A robot arm in an aseptic filling cell stands on a 16 mm stainless plate, bolted down to a flat steel deck. The plate's outline is 154 mm wide and 216 mm long with fully round ends, and a rebate 5 mm wide and 2.4 mm deep, open to the outside, runs round the edge of its underside. Design the seal that lies in this rebate and keeps wash water and hydrogen peroxide vapour from the bolts and the cable hole inside it; the plate must still come to rest metal to metal on the deck, and the seal must stay in place while the arm is lifted in. We need 200 a year.

The seal has to fill a known gap of 2.4 mm and leave the plate standing on steel. I make it 3 mm thick, so closing the gap squeezes it by 0.6 mm, or 20%. That takes up small errors in the deck without a large bolt force.

Rubber keeps its volume. A section of 5 x 3 mm pressed to 2.4 mm becomes about 6.25 mm wide, and the rebate's open side lets it bulge outwards. In a closed groove of the same width it would hold the plate off the deck.

EPDM stands up to water and peroxide. The gasket is one closed band, 5 mm wide, cut from flat sheet, so there is no joint to leak and no mould to pay for. An adhesive face holds it in the rebate during lifting.

The part in build123d (millimetres):

```python
"""Deck gasket. Self-adhesive. It lies outside all holes in the plate's underside and in the deck, and is squeezed until the plate stands on the deck. Z = 0 is the plate's top; the deck lies at Z = -16."""

from build123d import *

PLATE_T = 16
PLATE_WIDTH = 154
PLATE_STRETCH = 62
DECK_GASKET_WIDTH, DECK_GASKET_T = 5, 3
width = DECK_GASKET_WIDTH
height = DECK_GASKET_T

with BuildPart() as band:
    with BuildSketch(Plane.XY.offset(-PLATE_T)):
        SlotCenterPoint((0, -PLATE_STRETCH / 2), (0, 0), PLATE_WIDTH)
        SlotCenterPoint((0, -PLATE_STRETCH / 2), (0, 0), PLATE_WIDTH - 2 * width, mode=Mode.SUBTRACT)
    extrude(amount=height)

result = band.part
```
